- Guides the right scissor arm's roller under a standing desk converter's top and carries the hinged lock bar.
- Datum: the board's underside, the top's front pivot (x = 0, rearward positive) and the lock hinge axis (y = 0, outward positive).
- Roller: 20 mm, tread centred on y = −16.75, 49 mm down, x = 321.4 to 510.8. The rail ends the rise 0.5 mm beyond the front position; leave 1.5 mm at the rear.
- Strap guide: 10 mm bush, 18 mm down, 271.2 mm ahead of the roller.
- Gas spring stud: M6, x = 531.3, 18 mm down, 60 N.
- Lock bar: x = 20.1 to 521.8, with a 0.5 mm shim at each end; 5 mm hinge pins, 11 mm down.
- Crossbar: 20 mm square, x = 16.5 to 36.5, ending at y = −18.1.
- Board: M6 inserts at x = 95.3, 280.3 and 477.0, all at y = −4.5.
- Loads: 1 kN lengthwise from the lock bar; 300 N upward from the roller.
- 5,000 a year.

Two slots, a board flange and two hinge ears can all come from one folded sheet. I use 3 mm S355, laser cut and folded, with the hinge holes drilled in line afterwards.

The lock load sets the steel. 1 kN on an ear, 9.5 mm below the flange's mid-thickness, bends a 20 x 3 mm strip at 317 MPa; S235 would yield.

The roller slot is 20.4 mm high, so the 20 mm roller touches one edge only. Its front end is the stop for the rise. The guide slot is 10.4 mm high and 1 mm longer at the front, so it never takes that stop load.

The web is 67 mm deep only around the roller slot, leaving 7.8 mm below it, and about 30 mm deep ahead of it. A tail at the rear has a 7 mm hole for the gas spring's weld nut. Three 6.6 mm holes in the flange take the board screws.

The part in CadQuery (millimetres):

```python
"""Upper rail right. Right hand: a web with slots for the roller and the strap's guide, and a flange with the lock bar's hinge ears.

Here x runs forward, y outward and z up; the brief's datum lies at x = 240.3, y = 271.5, z = 0.
"""

from math import asin, cos, degrees, radians, sqrt
import cadquery as cq

THICK = 3
M6_CLEAR = 6.6
TUBE = 20
OUTER_HALF, INNER_HALF = 265, 250  # from the hub to each end pivot
BASE_PIVOT_X = 263
RISE = 193  # hub above the base pivots, as drawn
FOLDED_RISE, TOP_RISE = 33, 201  # 160 and 496 mm overall
LOCK_RISES = [FOLDED_RISE, 62, 81, *range(97, RISE + 1, 12), TOP_RISE]  # at the lock bar's notches; the lowest are as close as its teeth allow
OVER_TRAVEL, UNDER_TRAVEL = 0.5, 1.5  # of a roller past the highest and the lowest notch
PIVOT_DROP = 49  # upper pivots below the top's underside


def span(rise):
    """From a fixed pivot to the sliding one behind it."""
    return sqrt(OUTER_HALF**2 - rise**2) + sqrt(INNER_HALF**2 - rise**2)


HUB_X = BASE_PIVOT_X - sqrt(OUTER_HALF**2 - RISE**2)
TOP_PIVOT_X = HUB_X + sqrt(INNER_HALF**2 - RISE**2)
LOCK_XS = [TOP_PIVOT_X - span(rise) for rise in LOCK_RISES]
OUTER_Y = 233
ARM_DEPTH = 14
LOCK_SEAT_H = 1.3
PLAY = 0.1
GUIDE_BUSH = (8, 10, 10, 15, 1)
ROLLER_D = 20
PIN_HOLE = 5.2
OUTER_FACE_Y = OUTER_Y + ARM_DEPTH
LOCK_SEAT_Y = OUTER_FACE_Y + LOCK_SEAT_H
GAS_X, GAS_DROP = -291, 18  # the rear stud
STRAP_L = 273
STRAP_Y, STRAP_ANGLE = LOCK_SEAT_Y + PLAY, degrees(asin((PIVOT_DROP - GAS_DROP) / STRAP_L))
STRAP_REACH = STRAP_L * cos(radians(STRAP_ANGLE))
STUD_NUT, STUD_NUT_HOLE = (6, 10, 5), 7  # DIN 928: thread, across, high
LUG_W = 33
RAIL_FRONT = round(TOP_PIVOT_X - LUG_W / 2, 1)
RAIL_REAR, RAIL_TAIL, RAIL_Y = -285, GAS_X - 11, STRAP_Y + STUD_NUT[2]  # the tail carries the gas spring's nut
RAIL_SHALLOW, RAIL_DEEP, RAIL_DEEP_TO, RAIL_SLOPE = 30, 67, -64, 20
RAIL_SCREW_XS, RAIL_SCREW_Y = (LOCK_XS[3], -40, 145), 267  # a key reaches the rear one through a notch in the lock bar
SLOT_PLAY = 0.4
RAIL_SLOT = (LOCK_XS[0] - UNDER_TRAVEL, LOCK_XS[-1] + OVER_TRAVEL - SLOT_PLAY / 2)  # the roller meets the front end
GUIDE_SLOT = (RAIL_SLOT[0] + STRAP_REACH, RAIL_SLOT[1] + STRAP_REACH + 1)
RAIL_SLOTS = [(RAIL_SLOT, PIVOT_DROP, ROLLER_D + SLOT_PLAY), (GUIDE_SLOT, GAS_DROP, GUIDE_BUSH[1] + SLOT_PLAY)]
HINGE_Y = 271.5
HINGE_DROP = 11
EAR_R = 6.5
EAR_W = 20
RAIL_OUT = HINGE_Y + EAR_W / 2

# corners (x, z) or (x, z, radius)
RAIL_WEB = [(RAIL_REAR, -2 * THICK), (RAIL_TAIL, -3 * THICK, 4), (RAIL_TAIL, -RAIL_SHALLOW, 10), (RAIL_REAR - 6, -RAIL_DEEP, 10),
            (RAIL_DEEP_TO, -RAIL_DEEP, 10), (RAIL_DEEP_TO + RAIL_SLOPE, -RAIL_SHALLOW, 10), (RAIL_FRONT - TUBE, -RAIL_SHALLOW, 10),
            (RAIL_FRONT, -TUBE - 4, 2), (RAIL_FRONT, -2 * THICK)]
RELIEF = 2  # how far a relief reaches past its bend


def eared_strip(x0, x1, y):
    """A strip under the top with an ear bent down at each end."""
    drop = HINGE_DROP + EAR_R
    base = cq.Workplane("XY", origin=((x0 + x1) / 2, y, -drop))
    inside = (
        base.box(x1 - x0 - 2 * THICK, EAR_W, drop - THICK, centered=(True, True, False))
        .edges("|Y and >Z").fillet(THICK)
    )
    pin = cq.Workplane("YZ", origin=(x0, y, -HINGE_DROP)).circle(PIN_HOLE / 2).extrude(x1 - x0)
    return (
        base.box(x1 - x0, EAR_W, drop, centered=(True, True, False))
        .edges("|Y and >Z").fillet(2 * THICK)
        .cut(inside)
        .edges("|X and <Z").fillet(EAR_R)
        .cut(pin)
    )


# flange
back = 2 * THICK + RELIEF
flange = cq.Workplane("XY", origin=(RAIL_REAR + back, RAIL_Y + 2 * THICK, -THICK)).box(
    RAIL_FRONT - RAIL_REAR - 2 * back, RAIL_OUT - RAIL_Y - 2 * THICK, THICK, centered=False
)

# bend between the flange and the web, drawn from its centre
diagonal = sqrt(0.5)
bend = (
    cq.Workplane("YZ", origin=(RAIL_REAR, RAIL_Y + 2 * THICK, -2 * THICK))
    .moveTo(-2 * THICK, 0)
    .threePointArc((-2 * THICK * diagonal, 2 * THICK * diagonal), (0, 2 * THICK))
    .lineTo(0, THICK)
    .threePointArc((-THICK * diagonal, THICK * diagonal), (-THICK, 0))
    .close()
    .extrude(RAIL_FRONT - RAIL_REAR)
)

# web
web_plane = cq.Workplane("XZ", origin=(0, RAIL_Y, 0))
web = web_plane.polyline([corner[:2] for corner in RAIL_WEB]).close().extrude(-THICK)
for x, z, radius in (corner for corner in RAIL_WEB if len(corner) == 3):
    web = web.edges("|Y").edges(cq.selectors.NearestToPointSelector((x, RAIL_Y + THICK / 2, z))).fillet(radius)
for ends, drop, width in RAIL_SLOTS:
    web = web.cut(
        web_plane.pushPoints([(sum(ends) / 2, -drop)]).slot2D(ends[1] - ends[0] + width, width).extrude(-THICK)
    )
web = web.cut(web_plane.pushPoints([(GAS_X, -GAS_DROP)]).circle(STUD_NUT_HOLE / 2).extrude(-THICK))

rail = eared_strip(RAIL_REAR, RAIL_FRONT, HINGE_Y).union(flange).union(bend).union(web)
result = (
    rail.copyWorkplane(cq.Workplane("XY"))
    .pushPoints([(x, RAIL_SCREW_Y) for x in RAIL_SCREW_XS])
    .hole(M6_CLEAR)
)
```
